Please design the air inlet for a hand-held blasting gun. It joins the workshop hose to the foot of the cast aluminium grip.

Take the foot's flat face as datum. The port there has a 10.3 mm counterbore 2.2 mm deep, then an M10 x 1 thread down to 16.5 mm. An 8 mm air passage follows from about 21 mm. The face round the port is 14 mm across. On the outside comes a G1/4 female hose union with a 60 degree cone, which the user does up and undoes with spanners.

The line runs at 6 bar and may reach 10, which over the full G1/4 section is a thrust of 136 N. The hose also drags on the joint. Downstream the air leaves by a 2.5 mm jet, so the inlet mustn't choke it. The workshop is dusty and sometimes damp. We need 20,000 a year.

Both ends are threads on one axis with a spanner grip between them, so I turn the piece from 14 mm steel hexagon bar in free-cutting 11SMnPb30, in two set-ups. Nickel plating of 5 µm keeps off rust.

The hexagon is 4 mm long and seats on the foot. Outside it, 8.5 mm of G1/4 thread ends in a 60 degree seat, 9 mm wide at the mouth, for the hose's cone.

The inner stud is 14.5 mm long and stays inside the tapped depth. Its first 1.8 mm is a plain 10 mm shank, which the counterbore clears. A thread relief there would thin the stud just where the dragging hose bends it. The stud goes in with anaerobic sealant and is tightened to 15 N m. The sealant makes the parallel thread airtight, and locks the nipple in the grip when the user undoes the hose.

The bore is 5 mm, with four times the jet's area. At the M10 thread's root this leaves about 1.9 mm of wall, and the 136 N thrust gives only some 3 MPa.

CAD program (CadQuery, mm):

```python
"""Inlet nipple."""

from math import cos, radians, tan
import cadquery as cq

G_QUARTER = (13.16, 1.337)  # G1/4 to ISO 228, for the air coupling
M10 = (10, 1)
NIPPLE_AF, NIPPLE_HEX, NIPPLE_OUT = 14, 4, 14.5
NIPPLE_IN, NIPPLE_BORE, NIPPLE_CONE = 14.5, 5, 9  # 60 degree seat of a G1/4 hose union


def hexagon(af, z0, z1):
    """The half section of a hexagon whose corners are chamfered at 30 degrees."""
    flat, corner = af / 2 - 0.2, af * 0.6
    drop = (corner - flat) * tan(radians(30))
    return [(flat, z0), (corner, z0 + drop), (corner, z1 - drop), (flat, z1)]


def stud(thread, shoulder, tip, relief):
    """The half section of a thread from its shoulder to its tip: relief, crest and lead chamfer."""
    (d, pitch), way = thread, 1 if tip > shoulder else -1
    root = d / 2 - 0.8 * pitch
    return [
        (root, shoulder),
        (root, shoulder + way * relief),
        (d / 2, shoulder + way * relief),
        (d / 2, tip - way * 0.7 * pitch),
        (d / 2 - 0.7 * pitch, tip),
    ]


NIPPLE_OUTER = stud(G_QUARTER, -NIPPLE_HEX, -NIPPLE_OUT, 2)[::-1]
NIPPLE_INNER = [(M10[0] / 2, 0), (M10[0] / 2, NIPPLE_IN - 0.7), (M10[0] / 2 - 0.7, NIPPLE_IN)]

cone = (NIPPLE_CONE - NIPPLE_BORE) / 2 / tan(radians(30))

profile = [
    *NIPPLE_OUTER,
    *hexagon(NIPPLE_AF, -NIPPLE_HEX, 0),
    *NIPPLE_INNER,
    (NIPPLE_BORE / 2, NIPPLE_IN),
    (NIPPLE_BORE / 2, cone - NIPPLE_OUT),
    (NIPPLE_CONE / 2, -NIPPLE_OUT),
]

bar = cq.Workplane("XY").polygon(6, NIPPLE_AF / cos(radians(30))).extrude(100, both=True)

result = (
    cq.Workplane("XZ")
    .polyline(profile)
    .close()
    .revolve(360, (0, 0, 0), (0, 1, 0))
    .intersect(bar)
)
```
